This is the lower half of a caged toy drone: it lands on it. Datum: centre axis, z = 0 at the joint with the upper cage, nose toward -y; mm.

- Upper cage: twelve lobes, outside radius 90 at crests (one at the nose), 86 in creases, wall 1.1; rear notch 2.8 wide, 1.5 high.
- Frame: eight eyelets, undersides at z = 0, 84.6 out on ±x and ±y, 7.3 to each side (rear 5.5). Their pockets are 3.4 wide, 4.0 long radially, 1.7 deep. Screws 1.4 x 8 come from above, heads at z = 4.2.
- ABS mouth: 1.5 pegs along y at x/z ±36/-4.5 and 0/-35. Its opening, x ±42, z -8 to -30, should look hollow.
- Battery pack: enters from below, reaches 40 from the axis, underside at z = -19; leave 25 for fingers.

Loads: 10 N down through the eyelets; 62 N in a crash. 100,000 a year.

The part must be light, tough and open, and must take cement, so I mould it in ABS, drawn straight down. The three peg holes lie across that draw, so the mould needs a slide at the front, with a 1.7 pin for each. Ribs 1.1 thick, and 3 wide at the rim, follow each crest and crease to a foot ring at z = -50.2. That leaves 31 under the pack. The ring's opening, radius 52, clears the pack by 12, and a bead inside stiffens it. Because creases end higher than crests, the ring stands on twelve feet.

Behind the mouth I stop two crease ribs at a bar that follows the lower lip. A centre rib, 4.6 wide at the rim, stays for the chin peg, and two short tongues hold the upper pegs.

Eight 3.2 bosses plug into the eyelets and give the screws up to 5.5 of thread. Lugs at z = 0 carry the frame. Eight tabs locate the rim inside the upper band, and a rear key sets its angle. Crash strength needs a drop test.

The part in CadQuery (millimetres):

```python
"""Lower cage."""

from math import copysign, cos, radians, sin, tan
import cadquery as cq

SPLIT = 50.2  # above the floor
CAGE_WALL = 1.1
WALL = 0.9
DRAFT, SHUT_LEAN = 0.6, 3  # edges along which a mould's halves shut on each other lean more
LEAD_IN = 0.3
PLAY = 0.2
PILOT_D = 1.1
BOSS_D = 3.2
LOBES = 12
LOBE = 360 / LOBES
CREST_R, CREASE_R = 90, 86
CAGE_LEAN = 1  # of the wall where it leaves the split
LOWER_CREST = ((58, 35), (44, 80))  # tangent arcs: radius, and the lean at which each ends
LOWER_CREASE = ((48, 35), (40, 80))
RIM_H = 1.2
RIB_W, RIB_W_INNER, RIB_ROOT = 3, 3.6, 0.6  # at the rim, at radius HUB_R, root radius; the ribs are a full wall thick so that they fill
CHIN_RIB_W = 4.6
HUB_R = 19
FOOT_R, FOOT_W = 52, 4.5
BEAD_W, BEAD_T = 3.6, 1.6  # stiffens the foot ring from inside
WEB_R = 83  # inner edge of the webs behind the two side ribs
LUG_R = 84.6
LUG_D = 5.2
LUG_SIDES = {"right": 7.3, "rear": 5.5, "left": 7.3, "front": 7.3}  # the rear pair is closer, so that the frame goes in one way only
BOSS_BOTTOM, BOSS_TOP = -4, 1.7  # the lower cage's screw bosses, which plug into the frame's eyelets
KEY_W, KEY_H = 2.4, 1.3  # the rear key, which clocks the upper cage
TAB_R, TAB_W, TAB_H, TAB_ROOT = 87.6, 2.2, 2.5, 13  # tabs that locate the rim in the band
JAW, JAW_W = ((0, 77.5), (15, 73.5), (30, 82)), 2.2  # bar behind the lower lip: bearing, radius
PEG_HOLE = 1.7
MOUTH_PEGS = ((-36, -4.5), (36, -4.5), (0, -35))
TONGUE_W, TONGUE_H = 5, 7.2  # hang from the rim for the upper pegs
ARMS = {"right": 0, "rear": 90, "left": 180, "front": 270}  # about z, from +x
SEAM = 3.2
SLOPE, SHUT_SLOPE = tan(radians(DRAFT)), tan(radians(SHUT_LEAN))


def polar(r, bearing, z=0):
    return cq.Vector(r * sin(radians(bearing)), -r * cos(radians(bearing)), z)


def oblong(x0, x1, y0, y1):
    return [(x0, y0), (x1, y0), (x1, y1), (x0, y1)]


def tapered(corners, z0, z1):
    """The outline, laid at z0 and drawn up to z1, narrowing by the draft."""
    return cq.Workplane("XY", origin=(0, 0, z0)).polyline(corners).close().extrude(z1 - z0, taper=DRAFT)


def turned(profile):
    """The profile (r, z), closed on its upright axis and revolved."""
    corners = [(0, profile[0][1]), *profile, (0, profile[-1][1])]
    return cq.Workplane("XZ").polyline(corners).close().revolve(360, (0, 0, 0), (0, 1, 0))


def pilot(mouth, end):
    """A tapping screw's hole, with its lead-in and draft."""
    r, taper = PILOT_D / 2, (mouth - end) / 2 * SLOPE
    return turned(((r + LEAD_IN, mouth), (r + taper, mouth - LEAD_IN), (r - taper, end)))


def frontal(corners, y0, y1):
    """The outline (x, z), drawn from y0 to y1."""
    return cq.Workplane("XZ", origin=(0, y1, 0)).polyline(corners).close().extrude(y1 - y0)


def about_z(body, turn):
    return body.rotate((0, 0, 0), (0, 0, 1), turn)


def meridian(start_r, arcs, inset=0):
    """A rib's line as (r, z), inset from the cage's outside."""
    lean = CAGE_LEAN
    r, z = start_r - inset * cos(radians(lean)), inset * sin(radians(lean))
    line = cq.Workplane("XZ").moveTo(r, z)
    for radius, end in arcs:
        radius -= inset
        centre_r, centre_z = r - radius * cos(radians(lean)), z + radius * sin(radians(lean))
        middle, (r, z) = [(centre_r + radius * cos(radians(a)), centre_z - radius * sin(radians(a))) for a in ((lean + end) / 2, end)]
        line = line.threePointArc(middle, (r, z))
        lean = end
    return line


def pumpkin(inset=0):
    """The lobed body below the split."""
    crest = meridian(CREST_R, LOWER_CREST, inset).wire().val()
    crease = meridian(CREASE_R, LOWER_CREASE, inset).wire().val()
    steps = 9
    rings = []
    for k in range(steps + 1):
        high, low = crest.positionAt(k / steps), crease.positionAt(k / steps)
        high_z, low_z = (high.z, low.z) if k else (0, 0)
        arcs = [cq.Edge.makeThreePointArc(polar(low.x, LOBE * (n - 0.5), low_z), polar(high.x, LOBE * n, high_z),
                                          polar(low.x, LOBE * (n + 0.5), low_z)) for n in range(LOBES)]
        rings.append(cq.Wire.assembleEdges(arcs))
    # the lobes' sides have four edges each, unlike any face that closes an end
    sides = [face for face in cq.Solid.makeLoft(rings).Faces() if len(face.Edges()) == 4]
    # the underside lies wholly within the foot opening
    hub = [polar(HUB_R, LOBE * (n - 0.5), low_z) for n in range(LOBES)]
    underside = [cq.Face.makeRuledSurface(arc, cq.Edge.makeLine(hub[n], hub[(n + 1) % LOBES])) for n, arc in enumerate(arcs)]
    ends = [cq.Face.makeFromWires(rings[0]), cq.Face.makeFromWires(cq.Wire.makePolygon(hub, close=True))]
    return cq.Workplane(obj=cq.Solid.makeSolid(cq.Shell.makeShell([*sides, *underside, *ends])).fix())


def rib_flank(bearing, width, r):
    """A point on a rib's flank, in plan. The rib widens toward the axis, against what the draft takes from it."""
    flare = (RIB_W_INNER - RIB_W) * (CREST_R - r) / (CREST_R - HUB_R)
    return polar(r, bearing) + polar(copysign(abs(width) + flare, width) / 2, bearing + 90)


def window(inner_edge, widths, z0, z1, outer_edge=None):
    """The opening between two ribs, from z0 down to z1 and widening by the draft. The inner edge is a list of (bearing, radius), the outer one just the radii at its two ends."""
    grown = (z0 - z1) * SLOPE
    (b0, r0), *between, (b1, r1) = inner_edge
    first, last = widths[0] - 2 * grown, 2 * grown - widths[1]
    far0, far1 = outer_edge or (CREST_R + 6, CREST_R + 6)
    prism = tapered([rib_flank(b0, first, r0 - grown), rib_flank(b0, first, far0), rib_flank(b1, last, far1), rib_flank(b1, last, r1 - grown),
                     *(polar(r - grown, b) for b, r in between)], z1, z0)
    if outer_edge:
        return prism
    roots = prism.faces(">Z").edges().filter(lambda e: (e.startPoint().Length > CREST_R) != (e.endPoint().Length > CREST_R))
    return roots.fillet(RIB_ROOT)


def foot_opening(grown=0):
    """Inside the foot ring. It widens a little from the feet up to the arches, so that the mould can shut in it"""
    return turned([(FOOT_R + grown + rise * SHUT_SLOPE, rise - SPLIT) for rise in (-2, SPLIT / 2)])


def lower_windows():
    step, ring, floor = LOBE / 2, FOOT_R + FOOT_W, -SPLIT - 2
    plain = window(((0, ring), (step, ring)), (RIB_W, RIB_W), -RIM_H, floor)
    x, half = MOUTH_PEGS[1][0], TONGUE_W / 2
    tongue = frontal([(x - half, -TONGUE_H), (x + half, -TONGUE_H), (x + half + 1, 0), (x - half - 1, 0)], -100, -75)
    behind_mouth = [window([(b, r + JAW_W / 2) for b, r in JAW], (CHIN_RIB_W, RIB_W), -RIM_H, floor).cut(tongue)]
    for (b0, r0), (b1, r1), width in zip(JAW, JAW[1:], (CHIN_RIB_W, RIB_W)):
        behind_mouth.append(window(((b0, ring), (b1, ring)), (width, RIB_W), -RIM_H, floor, (r0 - JAW_W / 2, r1 - JAW_W / 2)))
    return [*behind_mouth, *(opening.mirror("YZ") for opening in behind_mouth),
            *(about_z(plain, n * step) for n in range(2, 2 * LOBES - 2)), foot_opening()]


def web(edge_r):
    """A fin behind the rib on +x, with an upright inner edge."""
    half = WALL / 2 + SPLIT * SLOPE
    return (
        meridian(CREST_R, LOWER_CREST, CAGE_WALL / 2)
        .vLineTo(1)
        .close()
        .extrude(RIB_W, both=True)
        .intersect(tapered(oblong(edge_r - SPLIT * SLOPE, CREST_R + 5, -half, half), -SPLIT, 0))
    )


def screw_lug():
    """A lug on the rim, and its boss that plugs into the frame's eyelet."""
    r = BOSS_D / 2
    return (
        cq.Workplane("XY", origin=(0, 0, -RIM_H))
        .circle(LUG_D / 2)
        .extrude(RIM_H)
        .union(cq.Workplane("XY", origin=(0, 0, -RIM_H)).center(LUG_D / 2, 0).rect(LUG_D, LUG_D).extrude(RIM_H))
        .union(turned(((r - LEAD_IN, BOSS_TOP), (r - 0.02, BOSS_TOP - LEAD_IN), (r, 0), (r, -RIM_H), (r - 0.05, BOSS_BOTTOM))))
        .cut(pilot(BOSS_TOP, BOSS_BOTTOM))
    )


def key(y0, y1):
    """A tongue on a wall that lies between y0 and y1, with a lead-in."""
    half, tip = KEY_W / 2, KEY_H
    return frontal([(-half, 0), (half, 0), (half, tip - LEAD_IN), (half - LEAD_IN, tip), (LEAD_IN - half, tip), (-half, tip - LEAD_IN)], y0, y1)


mid_wall = pumpkin(CAGE_WALL / 2)

lug = screw_lug()
lug_room = mid_wall.union(cq.Workplane("XY").circle(CREST_R).extrude(SEAM))
lugs = [about_z(lug.translate((LUG_R, way * LUG_SIDES[name], 0)), turn).intersect(lug_room)
        for name, turn in ARMS.items() for way in (-1, 1)]

outer = CREST_R - CAGE_WALL - PLAY
tab = (
    cq.Workplane("XZ")
    .polyline([(TAB_R, TAB_H), (outer - LEAD_IN, TAB_H), (outer - 0.05, TAB_H - 2 * LEAD_IN), (outer, 0), (outer + CAGE_WALL / 2, 0),
               (outer + CAGE_WALL / 2, -TAB_ROOT / 3), (TAB_R - PLAY, -TAB_ROOT)])
    .close()
    .extrude(TAB_W, both=True)
    .intersect(tapered(oblong(TAB_R - 1, CREST_R + 1, -TAB_W / 2, TAB_W / 2), -TAB_ROOT, TAB_H))
)
tabs = [about_z(tab, turn + way * LOBE) for turn in ARMS.values() for way in (-1, 1)]

bead = (
    cq.Workplane("XY", origin=(0, 0, -SPLIT))
    .circle(FOOT_R + LEAD_IN + BEAD_W)
    .extrude(SPLIT / 2)
    .cut(foot_opening(LEAD_IN))
    .intersect(mid_wall)
    .cut(pumpkin(BEAD_T))
)

peg_holes = cq.Workplane("XZ", origin=(0, -65, 0)).pushPoints(MOUTH_PEGS).circle(PEG_HOLE / 2).extrude(45)
side_web = web(WEB_R)

openings = [pumpkin(CAGE_WALL), *lower_windows(), peg_holes]
additions = [bead, side_web, about_z(side_web, 180), *lugs, key(CREST_R - CAGE_WALL + 0.02, CREST_R - 0.05), *tabs]
cage = pumpkin().val().cut(*(solid for body in openings for solid in body.solids().vals())).clean()
cage = cage.fuse(*(solid for body in additions for solid in body.solids().vals())).clean()

result = cq.Workplane(obj=cage)
```
